Our mower's cutting unit slides up and down on two upright rods. Design the frame that stands over it, steadies the rods' heads and carries the motor that turns the lifting screw.

Datum is the blade axis, on top of the base plate:
- Base plate: takes 4.2 mm screws at four places on radius 60, at 45° to the axes. They can only be driven from above.
- Rods: 8 mm, at (0, ±42), with tops at 85 mm.
- Cutting unit: stops against your frame at 80 mm, round both rods, pushed by up to 250 N. A cable rises from its middle.
- Lifting screw: at (38, 0), with its top at 80.3 mm. Its motor, 25 mm across and 95 g, has two M3 threads at (38, ±8.5).
- Sensor board: 34 × 16 mm with one screw, 12 mm from its sensor. The sensor belongs over a magnet at (−36, 0), whose top rises to 79 mm; the board must lie 11 mm above that.

It works in a dry, closed housing. 40,000 a year.

One moulding can place rods, motor and sensor relative to each other, so nothing needs adjusting on the line. I choose PA6-GF30 for stiffness, as the frame also steadies the rods when the blades hit something.

It is a table: a roof of 106 × 106 mm, 3 mm thick, on four legs. At the upper stop the 250 N come from the lifting screw, 38 mm off the middle, so they don't share out evenly: the two legs beside it, 42.4 mm off the middle, can take up to 250 × (42.4 + 38) / 84.9 / 2 = 118 N each. On the 85 mm² of a leg's section that pull is only 1.4 MPa. The roof is loaded far harder: at each rod 125 N bend it midway between two legs, where it is 27 mm wide from the opening to the edge. If the legs didn't stiffen its ends, that would be 125 × 84.9 / 4 / (27 × 3² / 6) = 66 MPa. PA6-GF30 that has taken up moisture breaks at about 100 MPa, so the roof holds, but with a margin of only 1.5. The legs are hollow, with a 9.4 mm bore, so the screws and their driver go down inside them and clamp a 2.5 mm floor at the foot. They widen upward by 1° a side, which lets them leave the mould.

Two blind bosses take the rods' heads with 0.1 mm of clearance: enough to drop the frame on, and little enough to keep the rods parallel.

A 52 mm opening in the middle lets the cable through. The sensor board stands on one boss, 12 mm from the magnet's line, and two pegs keep it from turning.

The part in CadQuery (millimetres):

```python
"""Guide bracket. A roof on four hollow legs; it holds the heads of the rods, the height motor and the height sensor.

x and y are measured from the blade's axis, but z from the ground: the top of the base plate, the brief's datum, lies at z = 138.
"""

import math
import cadquery as cq


def polar(radius, angle, centre=(0, 0)):
    return centre[0] + radius * math.cos(math.radians(angle)), centre[1] + radius * math.sin(math.radians(angle))


def ring_of(count, radius, start=0, centre=(0, 0)):
    return [polar(radius, start + 360 * k / count, centre) for k in range(count)]


def lean(height, draft):
    """How far a drafted wall leans over its height."""
    return abs(height) * math.tan(math.radians(draft))


def both(places):
    """The places and their mirror images across the x axis."""
    return [(x, side * y, *rest) for x, y, *rest in places for side in (1, -1)]


WALL = 3.0
COVER = 2.5
DRAFT, FINE = 1.5, 0.6  # degrees on walls; on ribs, bosses and bores
CLEAR = 4.6
BOSS_S = 6.4
PILOT_S = 2.3
FLOOR_Z = 130
ROD_D = 8
PCB, STANDOFF = 1.6, 7
HALL_SIZE = (34, 16)
HALL_REACH = 12
CUP_R = 29
GUIDES = both([(0, 42)])
LEAD_AT = (38, 0)
BASE_Z = FLOOR_Z + WALL + 2
BRACKET_TOP = 221
LEGS = ring_of(4, 60, 45)
HOME_MAGNET, GEARMOTOR_SCREWS = (-36, 0), both([(LEAD_AT[0], 8.5)])
HEIGHT_SENSOR = (HOME_MAGNET[0], HOME_MAGNET[1] - HALL_REACH)
# A peg at each edge of a Hall board keeps it from turning on its screw.
HALL_PEGS = [
    (HEIGHT_SENSOR[0] + side * (HALL_SIZE[1] / 2 + 1.65), HEIGHT_SENSOR[1] - HALL_REACH / 2) for side in (1, -1)
]


def plate(size, r):
    """A square with rounded corners."""
    return cq.Sketch().rect(size, size).vertices().fillet(r)


def rod(d, z0, z1, places, draft):
    """Round pads or holes of diameter d at z0, which narrow toward z1."""
    cone = cq.Solid.makeCone(
        d / 2, d / 2 - lean(z1 - z0, draft), abs(z1 - z0), cq.Vector(0, 0, z0), cq.Vector(0, 0, z1 - z0)
    )
    return cq.Workplane("XY").pushPoints(places).eachpoint(lambda loc: cone.moved(loc))


def post(d, tip, root, places, draft=FINE):
    """Bosses of diameter d at their tip, which widen toward their root."""
    return rod(d, tip, root, places, -draft)


def pilot(d, mouth, floor, places):
    """Cored holes for thread-forming screws, of diameter d halfway down."""
    return rod(d + lean(floor - mouth, FINE), mouth, floor, places, FINE)


roof, foot = BRACKET_TOP - WALL, BASE_Z + WALL
inset = lean(WALL, DRAFT)

# roof, legs and bosses
part = (
    cq.Workplane("XY", origin=(0, 0, roof))
    .placeSketch(
        plate(106 - 2 * inset, 10.5 - inset),
        plate(106, 10.5).moved(cq.Location(cq.Vector(0, 0, WALL))),
    )
    .loft(ruled=True)
    .union(post(14, foot, roof + 1, LEGS, 1))
    .union(post(ROD_D + 5, BRACKET_TOP + 4, roof + 1, GUIDES))
    .union(post(BOSS_S, BRACKET_TOP + STANDOFF, roof + 1, [HEIGHT_SENSOR]))
    .union(post(3, BRACKET_TOP + STANDOFF + PCB, BRACKET_TOP - 1, HALL_PEGS))
)

# hollow legs, with a screw hole in each foot
part = (
    part.cut(post(9.4, foot + COVER, BRACKET_TOP + 1, LEGS, 1))
    .cut(cq.Workplane("XY", origin=(0, 0, foot - 1)).pushPoints(LEGS).circle(CLEAR / 2).extrude(5))
)

# blind sockets for the heads of the rods
sockets = (
    cq.Workplane("XY", origin=(0, 0, roof - 5))
    .pushPoints(GUIDES)
    .circle((ROD_D + 0.1) / 2)
    .extrude(BRACKET_TOP + 2.2 - (roof - 5))
)

# openings in the roof for the cup, the lead screw and the gearmotor's screws
openings = (
    cq.Workplane("XY", origin=(0, 0, roof - 1))
    .circle(CUP_R - 3)
    .pushPoints([LEAD_AT])
    .circle(8.6 / 2)
    .pushPoints(GEARMOTOR_SCREWS)
    .circle(3.3 / 2)
    .extrude(WALL + 2)
)

result = (
    part.cut(sockets)
    .cut(openings)
    .cut(pilot(PILOT_S, BRACKET_TOP + STANDOFF + 1, BRACKET_TOP - 0.5, [HEIGHT_SENSOR]))
)
```
